The rear bearings of a motor spindle need a carrier inside the aluminium housing. Measure forward from the step where the housing's bore narrows from 110 to 108 mm.

- Housing: 110 mm bore, entered from the front with the housing hot. The grip must last up to 140 °C. Two M8 set screws point inward at 10 mm.
- Two bearings, outer rings 55 mm, from 4 to 35 mm. They arrive from the front on the shaft, unseen, and must slide 0.15 mm as it warms by 50 K.
- A preload ring, 63 mm across, lies behind them, from 1 to 4 mm.
- A rear cap sits against the carrier's rear face, with three M5 screws on an 82 mm circle, one of them at the top. The cap carries the release cylinder, whose slot must pass two sensor bushes in the housing's top, with 3 mm to spare at a radius of 53 mm. It pulls rearward with up to 0.8 kN.
- Motor coil ends begin at 43 mm.
- 1,500 a year.

Outer rings that slide would wear an aluminium bore, and 50 K would open it by 55 × 0.000012 × 50 = 0.03 mm more than the rings grow. I make the seat in 42CrMo4, turned, hardened and ground.

It is 110.16 mm across. The housing outgrows it by 110 × 0.000012 × 120 = 0.16 mm at 140 °C, so the shrink fit holds until then. The 0.8 kN presses it against the housing's step. The set screws enter a groove that runs all round, so they fit at any angle. The release cylinder doesn't: 3 mm at a radius of 53 mm is 3.2°, and play in the screws can take 0.7° of it: 0.25 mm at 41 mm in the cap, 0.2 mm at 38 mm in the cylinder. A jig on the M5 holes must therefore hold one of them at the top, within 2°, until the housing has gripped the carrier.

The housing's grip may close the bore by up to 0.018 mm, an estimate to be tested. Ground to 55.025 mm, the bore still lets the rings slide. It is open to the front, with a cone from 56.5 mm that leads the bearings in.

The 55 mm bore ends 1 mm short of the last bearing's rear face. The preload ring, in its 63.2 mm recess, therefore presses on the bearing alone.

CAD program (OpenSCAD, mm):

```openscad
// Rear seat. Z runs rearward from its front face, which lies 38 mm ahead of the housing's step.
// SEAT_Z, SEAT_SCREW_Z, REAR_Z and REAR_END are measured from the spindle's nose.

$fn = 180;

EDGE = 0.5;
PITCH = 0.8;  // M5
SEAT_D = 110;
SHRINK = 0.16;
SEAT_SCREW_Z = 346;
REAR_OD = 55;
REAR_W = 13;
REAR_Z = 321;
REAR_SPACER = 5;
REAR_END = REAR_Z + 2 * REAR_W + REAR_SPACER;
SEAT_Z = 318;
SEAT_L = 38;
PRELOAD_D = 63;
eps = 0.01;

// A tapped hole, down from the origin. d and depth are the thread's; the core hole goes three pitches deeper.
module tapped(d, depth, pitch) {
    translate([0, 0, -depth])
        cylinder(d = d, h = depth + eps);
    translate([0, 0, -depth - 3 * pitch])
        cylinder(d = d - pitch, h = depth + 3 * pitch + eps);
}

module bolt_circle(pcd, count, z = 0, start = 0) {
    for (k = [0 : count - 1])
        rotate([0, 0, start + 360 * k / count])
            translate([pcd / 2, 0, z])
                children();
}

SEAT_GROOVE = [SEAT_D - 4, SEAT_SCREW_Z - SEAT_Z - 4.25, SEAT_SCREW_Z - SEAT_Z + 4.25];  // takes the side screws at any angle
SEAT_BORE = REAR_OD + 0.025;  // closes as the housing grips the seat, and still lets the outer rings slide

// Half section, open to the front, so that the shaft goes in with its bearings on
module section() {
    outside = (SEAT_D + SHRINK) / 2;
    bore = SEAT_BORE / 2;
    recess = (PRELOAD_D + 0.2) / 2;
    shoulder = REAR_END - SEAT_Z - 1;

    difference() {
        polygon([
            [(REAR_OD + 1.5) / 2, 0],
            [outside - EDGE, 0],
            [outside, EDGE],
            [outside, SEAT_L - EDGE],
            [outside - EDGE, SEAT_L],
            [recess + EDGE, SEAT_L],
            [recess, SEAT_L - EDGE],
            [recess, shoulder],
            [bore, shoulder],
            [bore, 2]
        ]);
        translate([SEAT_GROOVE[0] / 2, SEAT_GROOVE[1]])
            square([SEAT_GROOVE[0] / 2, SEAT_GROOVE[2] - SEAT_GROOVE[1]]);
    }
}

difference() {
    rotate_extrude()
        section();

    // rear cap screws
    bolt_circle(82, 3, SEAT_L, 90)
        tapped(5, 10, PITCH);
}
```
